Players press a ukulele's strings against frets held in this part, which is glued to the neck and overhangs onto the body. All lengths run from the nut's front face, at the level of the neck's flat bed. Strings start 5.5 mm above the bed and reach 10.5 mm at 386.7 mm; they must clear the first fret by 0.4 to 0.9 mm and the twelfth by no more than 3.2 mm. The scale is 384.2 mm, with 20 frets of stock wire: crown 0.7 mm high, tang 0.55 mm thick and 1.4 mm deep, barbs 0.7 mm across. A 1.5 mm binding wraps both edges and the far end, and is 35 mm wide overall at the nut and 44.5 mm at 213.1 mm. The soundhole begins at 276 mm. Marker dots are 2.95 x 1.5 mm on the face and 1.45 x 3 mm through the bass edge, glued into 3 mm and 1.5 mm holes. 2,000 a year.

String height fixes the thickness. At 4.5 mm the fret crowns stand 5.2 mm above the bed, which leaves 0.58 mm at fret 1 and 2.78 mm at fret 12.

I choose rosewood, which is hard enough to grip the barbs. The blank is routed 32 mm wide at the nut and 269 mm long, so that with its binding it ends before the soundhole.

The slots are 0.6 mm wide and 1.6 mm deep. The tang slides in, the barbs bite 0.05 mm on each side, and 0.2 mm is left below. The saw runs straight out at both edges, because the binding closes the ends. All 20 slots are cut from one zero, so errors don't add up.

The face's dot holes lie midway between frets: one each at 3, 5, 7 and 10, two at 12.

CAD program (FreeCAD, mm):

```python
"""Fingerboard.

The origin lies on the neck's bed where neck and body meet, 213.1 mm from the nut's front face (y = NUT_Y).
Y runs toward the nut, X toward the treble edge and Z up to the frets.
"""

import math

import FreeCAD as App
import Part
from FreeCAD import Vector

SCALE, FRETS, BODY_FRET = 384.2, 20, 14
NUT_W, JOIN_W, BOARD_T, BOARD_L, BOARD_R = 35, 44.5, 4.5, 270.5, 2.5  # over its binding
BOARD_BINDING_T = 1.5
SLOT_W = 0.6
SLOT_H = 1.6
DOT_D, EDGE_DOT_D = 3, 1.5
DOT_T, EDGE_DOT_L = 1.5, 3
DOT_FRETS, OCTAVE, DOT_PAIR, EDGE_DOT_PAIR = (3, 5, 7, 10), 12, 21, 6


def sin(a):
    return math.sin(math.radians(a))


def cos(a):
    return math.cos(math.radians(a))


def tan(a):
    return math.tan(math.radians(a))


def fret_y(n):
    return NUT_Y - SCALE * (1 - 2 ** (-n / 12))


def half_width(y):
    return NUT_W / 2 + (NUT_Y - y) * tan(BOARD_TAPER)


NUT_Y = SCALE * (1 - 2 ** (-BODY_FRET / 12))
BOARD_TAPER = math.degrees(math.atan((JOIN_W - NUT_W) / 2 / NUT_Y))
BETWEEN = {n: (fret_y(n - 1) + fret_y(n)) / 2 for n in (*DOT_FRETS, OCTAVE)}
DOTS = [(0, BETWEEN[n]) for n in DOT_FRETS] + [(s * DOT_PAIR / 2, BETWEEN[OCTAVE]) for s in (-1, 1)]
EDGE_DOTS = [Vector(-half_width(y), y, BOARD_T / 2)
             for y in [BETWEEN[n] for n in DOT_FRETS] + [BETWEEN[OCTAVE] + s * EDGE_DOT_PAIR / 2 for s in (-1, 1)]]


def board_plan(inset):
    """The bound fingerboard's outline, so far inside its edges and its lower end."""
    end = NUT_Y - BOARD_L + inset
    corners = [Vector(s * (half_width(y) - inset), y, 0)
               for s, y in ((1, end), (1, NUT_Y), (-1, NUT_Y), (-1, end))]
    return Part.Face(Part.makePolygon(corners + corners[:1]))


board = board_plan(BOARD_BINDING_T).extrude(Vector(0, 0, BOARD_T))
end_corners = [e for e in board.Edges
               if abs(e.tangentAt(e.FirstParameter).z) > 0.9 and e.CenterOfMass.y < 0]
board = board.makeFillet(BOARD_R - BOARD_BINDING_T, end_corners)

slots = [Part.makeBox(2 * JOIN_W, SLOT_W, SLOT_H, Vector(-JOIN_W, fret_y(n + 1) - SLOT_W / 2, BOARD_T - SLOT_H))
         for n in range(FRETS)]
dots = [Part.makeCylinder(DOT_D / 2, DOT_T, Vector(x, y, BOARD_T - DOT_T)) for x, y in DOTS]
board = board.cut(slots).cut(dots)

inward = Vector(cos(BOARD_TAPER), -sin(BOARD_TAPER), 0)
for point in EDGE_DOTS:
    board = board.cut(Part.makeCylinder(EDGE_DOT_D / 2, EDGE_DOT_L, point, inward))

result = board
Part.show(result)
```
